- Five keys and two lamp windows for a mower's keypad, which must stay watertight under rain and a hose.
- Datum: axis of the stop button, x rearward; heights from the underside of the housing's roof, in mm.
- Roof: 2.5 thick. Key holes of 13.8 at (31, ±29), (53, ±29), (53, 0); lamp holes of 4.8 at (36, ±9).
- A 0.5 foil on the roof leaves the holes free.
- Circuit board: top face 13 below the datum, with a push switch 5 high under each key and a lamp under each window.
- Keep clear of the stop button's well, 55.2 across on the datum axis with a 1.2 radius where it meets the roof, and of two screw bosses about 7 across at (61, ±14.5).
- Pressed by finger, sometimes gloved; sun and frost.
- 3,000 mats a year.

One silicone moulding makes the keys, the seals and the springs, and silicone stays soft in frost.

A sheet 1.2 mm thick lies under the roof. From it a plug rises through each hole. The plugs are 0.7 larger than their holes (14.5 in 13.8, and 5.5 in 4.8), so each one seals by its own squeeze, with a margin for rubber's tolerance. A cone at the roof's upper face leads them in.

A key must still move while its rim is tight. Each is therefore hollow from below, leaving a 1.3 mm diaphragm as its top. A 4.6 mm plunger hangs from that and ends 0.3 above the switch. The key tops stand 1.3 above the roof, so a finger finds them over the foil.

Two rods of 4 mm guide light up from the lamps. Under each key's rim, a round foot 11.8 high stands on the board. With the sheet the feet fill the 13 mm exactly, so the board holds every key up. The edge is cut back round the well and the bosses.

Each key has its own foot because a plug's squeeze grips the hole with only about 3 N. With feet only along the mat's sides, the middle key would be 36.5 mm from the nearest one, and a firm press could slide it down and leave it resting on its switch. The feet stand right under the rims, as feet beside the plugs would push back only through the soft sheet.

A foot is 16 mm across and 11 inside, which leaves room for a 6 mm push switch and its leads, and has an area of 106 mm². In silicone of about 2.5 MPa it gives 2.5 × 106 / 11.8 = 22 N per mm, so it pushes its plug back against the 3 N grip to within 0.14 mm, less than half the gap above the switch. Notches at the board let the air out when a key is pressed.

The part in FreeCAD (millimetres):

```python
"""Key mat, drawn in its place in the mower: the stop button's axis is at x = -199, the underside of the housing's roof at z = 259."""

import math
import FreeCAD as App
import Part
from FreeCAD import Vector

SKIN = 2.5  # covers and shells
RIB_DRAFT = math.tan(math.radians(0.6))
BOARD_T = 1.6
STOP_X = -199


def both(half):
    """The whole outline from its right half."""
    return half + [(x, -y, r) for x, y, r in reversed(half) if y]


def pairs(spots):
    """Each spot and its twin on the other side."""
    return [(x, s * y) for x, y in spots for s in ((1, -1) if y else (1,))]


KEYPAD_Z = 262
FOIL_T = 0.5
KEY_FACE = KEYPAD_Z - FOIL_T
KEY_ROOF = KEY_FACE - SKIN
STOP_D = 50
KEYS, KEY_D = pairs([(-168, 29), (-146, 29), (-146, 0)]), 13
LAMPS, LAMP_D = pairs([(-163, 9)]), 4
KEY_BOARD_Z, KEY_SWITCH_H, KEY_PLUG = 244.4, 5, 1.5


def outline(corners, z=0):
    """A closed outline with round corners, at height z."""
    points = [Vector(x, y, z) for x, y, _ in corners]
    arcs = []
    for k, (_, _, radius) in enumerate(corners):
        corner = points[k]
        into = (corner - points[k - 1]).normalize()
        out = (points[(k + 1) % len(points)] - corner).normalize()
        bend = into.getAngle(out)
        reach = radius * math.tan(bend / 2)
        middle = corner + (out - into).normalize() * (radius / math.cos(bend / 2) - radius)
        arcs.append((corner - into * reach, middle, corner + out * reach))
    edges = []
    for a, b in zip(arcs, arcs[1:] + arcs[:1]):
        edges += [Part.Arc(*a).toShape(), Part.LineSegment(a[2], b[0]).toShape()]
    return Part.Wire(edges)


def rod(x, y, z0, z1, d):
    """A plain cylinder: a pin, or a hole."""
    return Part.makeCylinder(d / 2, abs(z1 - z0), Vector(x, y, min(z0, z1)))


def post(x, y, root, tip, d):
    """A drafted boss or core pin, d across at its tip and wider toward its root."""
    length = abs(tip - root)
    return Part.makeCone(d / 2 + length * RIB_DRAFT, d / 2, length, Vector(x, y, root), Vector(0, 0, tip - root))


def turned_plug(d, bottom, top, radius):
    """A plug about z, d across at its top, with the top's edge rounded."""
    r, wide = d / 2, (d + KEY_PLUG) / 2
    side = Part.makePolygon([
        Vector(0, 0, top),
        Vector(0, 0, bottom),
        Vector(wide, 0, bottom),
        Vector(wide, 0, KEY_FACE - 0.6),
        Vector(r, 0, KEY_FACE),
        Vector(r, 0, top - radius),
    ])
    slant = radius * math.sqrt(0.5)
    arc = Part.Arc(
        Vector(r, 0, top - radius),
        Vector(r - radius + slant, 0, top - radius + slant),
        Vector(r - radius, 0, top),
    ).toShape()
    lid = Part.LineSegment(Vector(r - radius, 0, top), Vector(0, 0, top)).toShape()
    profile = Part.Face(Part.Wire(side.Edges + [arc, lid]))
    return profile.revolve(Vector(0, 0, 0), Vector(0, 0, 1), 360)


under, board = KEY_ROOF - 1.2, KEY_BOARD_Z + BOARD_T
edge = both([(-178, 39, 3), (-133, 39, 3), (-133, 21, 2), (-144, 19, 2), (-144, 10, 2), (-133, 8, 2)])

mat = Part.Face(outline(edge, under)).extrude(Vector(0, 0, KEY_ROOF - under))
mat = mat.multiFuse([rod(x, y, board, under, KEY_D + 3) for x, y in KEYS]).removeSplitter()  # a foot under each key's rim stands on the board
mat = mat.cut([Part.makeBox(18, 2, 1, Vector(x - 9, y - 1, board)) for x, y in KEYS])  # notches let the air out
mat = mat.cut(rod(STOP_X, 0, board, KEY_ROOF, STOP_D + 8))

plugs = []
for spots, d, top in ((KEYS, KEY_D, KEYPAD_Z + 0.8), (LAMPS, LAMP_D, KEYPAD_Z + 0.3)):  # each plugs its hole against water
    plug = turned_plug(d, under, top, 0.6)
    plugs += [plug.translated(Vector(x, y, 0)) for x, y in spots]
mat = mat.multiFuse(plugs).removeSplitter()

mat = mat.cut([post(x, y, board, KEY_FACE, KEY_D - 2.2) for x, y in KEYS])  # a key's top is a diaphragm, and its foot is hollow round the switch
plungers = [post(x, y, KEY_FACE + 0.5, board + KEY_SWITCH_H + 0.3, 4.6) for x, y in KEYS]
light_guides = [rod(x, y, board + 2, under, LAMP_D) for x, y in LAMPS]
mat = mat.multiFuse(plungers + light_guides).removeSplitter()

result = mat
Part.show(result)
```
